A belt conveyor for 25 kg cartons has two side walls, 560 mm apart. This one also forms the outer wall of its chain case. In mm from the head drum's axis: x toward the tail, z up.

- Drum bolts M12 at x 0 and x 1330, the second adjustable by 20.
- Belt surface at z 53; this wall may rise to z 48 at most.
- Three 40 mm square cross tubes end against the wall at x 280, 710 and 1140, tops at z 47. Their ends must be closed.
- Motor shaft at (538,-215), with a 73 mm sprocket reached from outside; a 320 square guard covers the opening, on two M5 screws 270 apart.
- Case rims are joined on along (40,35) to (502,-115) and (10,-57) to (493,-314), then on to x 636, where they meet.
- A second 73 mm sprocket turns on the head drum's axis. Round it a 2 mm cap closes the case, from the upper rim through (17,46), (-26,46) and (-52,2) to the lower one; its end meets this wall.
- Legs, 50 wide, outside at x 150 and 1180.
- Belt pull 720 N. 60 a year.

The outline does most of the work here, so the wall is one 5 mm S235 plate, laser cut. Five millimetres also gives the guard's M5 screws a thread of one diameter.

The main strip runs from z -110 to 34, which gives the legs enough height to be welded to. Below it an ear drops to z -345, so the case rims land on solid plate, except for some 15 mm of the lower one, which crosses a corner of the sprocket's window.

The top edge stays at 34 and rises only where needed. Three tabs, 40 wide and up to z 47, close the ends of the cross tubes. A brow at the head drum rises to z 46 to close the case round the upper sprocket. Both stay below the belt.

A 170 square window lets the 73 mm sprocket and its set screw be reached. The guard overlaps it by 75 all round. The tail bolt's slot is 34 long, so the bolt can move 22.

CAD program (build123d, mm):

```python
"""Belt drive side, drawn flat: x is the brief's x, y is its z, and the thickness rises outward from the inner face at z = 0."""

from types import SimpleNamespace as Sizes
from build123d import *

UP = (0, 0, 1)


def grid(xs, ys):
    return [(x, y) for x in xs for y in ys]


def pair(apart, middle=0):
    return (middle - apart / 2, middle + apart / 2)


def row(first, pitch, count):
    return [first + pitch * k for k in range(count)]


def rect(x0, x1, y0, y1):
    return [(x0, y0), (x1, y0), (x1, y1), (x0, y1)]


def centred(wide, high, x=0, y=0):
    return rect(*pair(wide, x), *pair(high, y))


def notch(x, edge, end, wide):
    """The corners of a slot in an edge, or of a tab on it, in order toward +x."""
    return [(x - wide / 2, edge), (x - wide / 2, end), (x + wide / 2, end), (x + wide / 2, edge)]


CLEAR = {4: 4.5, 5: 5.5, 6: 6.6, 8: 9, 10: 11, 12: 13.5, 16: 17.5, 20: 22}  # ISO 273 clearance holes
EDGE_BREAK = 0.3  # on the cut edges that a hand meets; what isn't tumbled is dressed by hand before welding and painting
SHS_40 = (40, 40, 3)
TWIN = Sizes(teeth=19, web=8, chain=-32, shoulder=-35.6, motor=58, slot=30, race=24, take_up=34)
BELT = Sizes(x=2960, centres=1330, span=560, side=5, top=34, wide=450, thick=3, drum=100, crown=1, slope=6, motor=(538, -215), legs=(150, 1180), guard=320, rail_z=132, rail_in=16, bearers=row(280, 430, 3),
             brackets=(280, 1050), swing=520)
BELT_R = BELT.drum / 2
BELT_GUARD_SCREWS = grid(pair(BELT.guard - 50, BELT.motor[0]), [BELT.motor[1]])


def plate(thick, outline, *holes, windows=(), corner=0, edge=0):
    """A flat piece on z = 0. Each of holes is (diameter, spots); windows are outlines; edge is the break on outline and windows."""
    with BuildPart() as piece:
        with BuildSketch() as face:
            Polygon(*anticlockwise(outline), align=None)
            if corner:
                fillet(face.vertices(), corner)
            for window in windows:
                Polygon(*anticlockwise(window), align=None, mode=Mode.SUBTRACT)
            for d, spots in holes:
                with Locations(*spots):
                    Circle(d / 2, mode=Mode.SUBTRACT)
        extrude(amount=thick, dir=UP)
        if edge:
            chamfer([rim for side in piece.faces().filter_by(Plane.XY) for rim in side.edges() if not rim.is_closed], edge)
    return piece.part


def anticlockwise(points):
    area = sum(a[0] * b[1] - a[1] * b[0] for a, b in zip(points, points[1:] + points[:1]))
    return points if area > 0 else points[::-1]


edge = EDGE_BREAK
ear = True
edge = edge

(x, z), head, tail = BELT.motor, -55, BELT.centres + 60
lobe = [(95, -110), (x - 150, z - 50), (x - 150, z - 130), (x + 150, z - 130), (x + 160, -110)] if ear else []
brow = [(55, BELT.top), (17, 46), (-27, 46)] if ear else []
tabs = [corner for bearer in BELT.bearers for corner in notch(bearer, BELT.top, BELT_R - 3, SHS_40[0])]  # they close the bearers' ends

result = plate(BELT.side, [(head, -110), *lobe, (tail, -110), (tail, BELT.top), *tabs[::-1], *brow, (head, BELT.top)], (CLEAR[12], [(0, 0)]), *[(5, BELT_GUARD_SCREWS)] * ear,
             windows=[centred(TWIN.take_up, CLEAR[12], BELT.centres), *[centred(170, 170, x, z)] * ear], edge=edge)
```
